The front of a classroom robot glows, and the glowing panel comes off to make room for accessories. Heights are from the floor, widths from the centre plane and depths forward from the turning axis.

- It fills an opening in the front shell: half width 40 at height 32, 42 at 55, 39.5 at 81 and 31.5 at 111, with the top at 131. It runs down to the bottom cover and stays 3 mm off the floor.
- Behind it is a wall 3.4 mm thick, with its rear face at depth 44.3 below and 14 above.
- That wall has slots 2.5 mm wide, centred at 23.5 (height 27.3) and 28 (height 98.5) on each side. They leave room to swing the panel out from its foot.
- Fourteen colour LEDs shine forward from the wall. The lower six stand nearer the panel and run at half power. Single dots shouldn't show.
- A child removes it with one finger and at most 20 N, many times a term.
- It may reach to depth 70. Yearly need: 10,000.

The panel has to diffuse light, survive knocks and flex at its snaps, so I mould it in diffusing polycarbonate. The wall is 3.4 mm thick from front to back across the face, which keeps the glow nearly even. The face bulges forward to depth 64 and so stands further from the LEDs. A 0.25 mm gap runs round the opening.

Four arms reach back through the slots. Each is 1.3 mm thick near its tip and 4.5 mm wide, with a thicker root, and its barb hooks 0.5 mm over the slot's rear edge. Ramps of about 28° let it snap in, and of 40° let it pull out. Pointed tips find the slots without aiming.

A notch over 20 mm wide in the sill takes a fingertip from below. About 14 N there frees the lower pair, then the panel swings and the upper pair follows. Four posts land on the wall, so a push on the panel doesn't load the arms. Slides on both sides of the mould form the barbs.

The model, in CadQuery:

```python
"""Belly."""

import math
import cadquery as cq

DRAFT = 0.6  # the panel's edge, arms and posts, degrees
BODY_STEP = 21
SKIRT_Z = 3
BELLY_EDGE = ((0, 131), (20, 125), (31.5, 111), (39.5, 81), (42, 55), (40, 32), (32, 0))
BELLY_SPAN = 46
BELLY_ROWS = ((-58, -38.5), (-63.5, -48.5), (-64, -50), (-59.5, -43.5), (-50.5, -31.5), (-39, -16), (-28, -7), (-22, -4))
BELLY_WALL, BELLY_GAP, BELLY_ROUND = 3.4, 0.25, 3
PLATE = 2
FLOOR_TOP = SKIRT_Z + PLATE
BAY_WALL = 3.4
BAY_FLOOR = -14
BAY_LOW = -44.3
BELLY_SNAPS = ((24, 26, BAY_LOW), (28.5, 100, BAY_FLOOR))  # x, z, and the face that they catch on
BELLY_STOPS = ((30, 37, BAY_LOW), (29, 90, BAY_FLOOR))  # posts that land on the bay wall
SNAP_T, SNAP_WIDE, SNAP_BARB, SNAP_RAMP = 1.3, 4.5, 0.5, 40
FINGER_HALF, FINGER_Y = 12, -55  # the notch in the belly's sill


def pair(x, *rest):
    return [(x, *rest), (-x, *rest)]


def curvatures(values):
    bend = [0.0] * len(values)
    for _ in range(20):
        for k in range(1, len(values) - 1):
            bend[k] = (6 * (values[k - 1] - 2 * values[k] + values[k + 1]) - bend[k - 1] - bend[k + 1]) / 4
    return bend


def row_at(rows, place):
    """The row at a place between the given ones, on a natural spline."""
    k = min(max(int(place), 0), len(rows) - 2)
    t, u = place - k, k + 1 - place
    row = []
    for v in zip(*rows):
        bend = curvatures(v)
        row.append(u * v[k] + t * v[k + 1] + ((u**3 - u) * bend[k] + (t**3 - t) * bend[k + 1]) / 6)
    return row


def spline(points):
    return cq.Edge.makeSpline(points, parameters=list(range(len(points))))


def lines(*points):
    return [cq.Edge.makeLine(a, b) for a, b in zip(points, points[1:])]


def belly_prism(grow, near=-70.0, far=0.0, draft=DRAFT, bottom=-3.0):
    """The belly's outline, wider by grow at y = -45, drawn out from near to far."""
    points = [(-x, 0, z) for x, z in BELLY_EDGE[:0:-1]] + [(x, 0, z) for x, z in BELLY_EDGE]
    edge = cq.Edge.makeSpline([cq.Vector(*p) for p in points])
    spots = [(edge.positionAt(k / 30), edge.tangentAt(k / 30)) for k in range(31)]

    def outline(y):
        out = grow - (y + 45) * math.tan(math.radians(draft))
        curve = [p + cq.Vector(-t.z * out, y, t.x * out) for p, t in spots]
        right, left = cq.Vector(curve[-1].x - 1, y, bottom), cq.Vector(curve[0].x + 1, y, bottom)
        return cq.Wire.assembleEdges([spline(curve), *lines(curve[-1], right, left, curve[0])])

    return cq.Solid.makeLoft([outline(near), outline(far)], True)


def belly_block(depth, bottom):
    """All that lies deeper than depth behind the belly's face, from bottom up."""
    def section(z):
        middle, side = (y + depth for y in row_at(BELLY_ROWS, z / BODY_STEP))
        right, left = cq.Vector(BELLY_SPAN, side, z), cq.Vector(-BELLY_SPAN, side, z)
        front = cq.Edge.makeBezier([right, cq.Vector(0, 2 * middle - side, z), left])
        back = lines(left, cq.Vector(-BELLY_SPAN, 5, z), cq.Vector(BELLY_SPAN, 5, z), right)
        return cq.Wire.assembleEdges([front, *back])

    return cq.Solid.makeLoft([section(bottom + (BELLY_EDGE[0][1] + 4 - bottom) * k / 12) for k in range(13)])


def stud(at, way, length, d, draft=DRAFT):
    """A round post, d across where it starts, that widens by its draft along way."""
    return cq.Solid.makeCone(d / 2, d / 2 + length * math.tan(math.radians(draft)), length, cq.Vector(*at), cq.Vector(*way))


def screw_spots(*screws, beyond=0.0):
    """The posts' ends on both sides of the robot, moved back by beyond."""
    return [spot for x, z, y in screws for spot in pair(x, y + beyond, z)]


AHEAD = (0, -1, 0)


def snap_arm(x, z, catch):
    """One of the belly's arms: a thick root, a pointed tip, and a barb with a ramp each way behind the bay wall. A fingertip frees the lower two with 14 N, then the upper two."""
    out, tip, lean = math.copysign(1, x), catch + 3.2, (catch + 69) * math.tan(math.radians(DRAFT))
    peak = catch + 0.05 + (SNAP_BARB + 0.1) / math.tan(math.radians(SNAP_RAMP))
    profile = ((-lean, -66), (0, tip), (0.7, tip), (SNAP_T + SNAP_BARB + 0.1, peak + 0.2), (SNAP_T + SNAP_BARB + 0.1, peak), (SNAP_T, catch + 0.05),
               (SNAP_T, catch - BAY_WALL - 0.1), (SNAP_T + SNAP_BARB + 0.15, catch - BAY_WALL - 1), (SNAP_T + SNAP_BARB + 0.15 + lean, -66))
    upper = ((tip, 0.9), (peak + 0.2, SNAP_WIDE / 2), (-66, SNAP_WIDE / 2 + lean))
    side = (
        cq.Workplane("YZ", origin=(x, 0, 0))
        .polyline([(y, z + s * v) for s in (1, -1) for y, v in upper[::s]])
        .close()
        .extrude(5, both=True)
    )
    return (
        cq.Workplane("XY", origin=(0, 0, z))
        .polyline([(x + out * (u - SNAP_T / 2), y) for u, y in profile])
        .close()
        .extrude(SNAP_WIDE, both=True)
        .intersect(side)
    )


arms = cq.Workplane("XY")
for snap in BELLY_SNAPS:
    for at in pair(*snap):
        arms = arms.union(snap_arm(*at))
for at in screw_spots(*BELLY_STOPS, beyond=-BAY_WALL - 0.05):
    arms = arms.union(cq.Workplane(obj=stud(at, AHEAD, 22, 2.6)))
arms = arms.intersect(cq.Workplane(obj=belly_block(BELLY_WALL / 2, SKIRT_Z)))

floor = (
    cq.Workplane("YZ")
    .polyline([(-70, FLOOR_TOP + 0.5), (-70, 0), (10, 0), (10, FLOOR_TOP - 0.5)])
    .close()
    .extrude(BELLY_SPAN + 1, both=True)
)
hollow = cq.Workplane(obj=belly_block(BELLY_WALL, SKIRT_Z + 1)).cut(floor)

# the sill ends at the bottom cover, and both its faces have draft
sill = (
    cq.Workplane("YZ")
    .polyline([(-70, SKIRT_Z + 0.4), (-70, 0), (10, 0), (10, 6), (-47.2, 6), (-47.2, SKIRT_Z + 0.05)])
    .close()
    .extrude(BELLY_SPAN, both=True)
)
# a fingertip hooks in here to pull the belly off
notch = (
    cq.Workplane("XY")
    .polyline([(-FINGER_HALF + 2, FINGER_Y), (FINGER_HALF - 2, FINGER_Y), (FINGER_HALF, FINGER_Y + 10), (-FINGER_HALF, FINGER_Y + 10)])
    .close()
    .extrude(FLOOR_TOP + 0.5)
)
belly = (
    cq.Workplane(obj=belly_block(0, SKIRT_Z))
    .faces("<Z")
    .edges("<Y")
    .fillet(BELLY_ROUND)
    .intersect(cq.Workplane(obj=belly_prism(-BELLY_GAP)))
    .cut(hollow)
    .cut(sill)
    .cut(notch)
    .union(arms)
)

result = belly
```
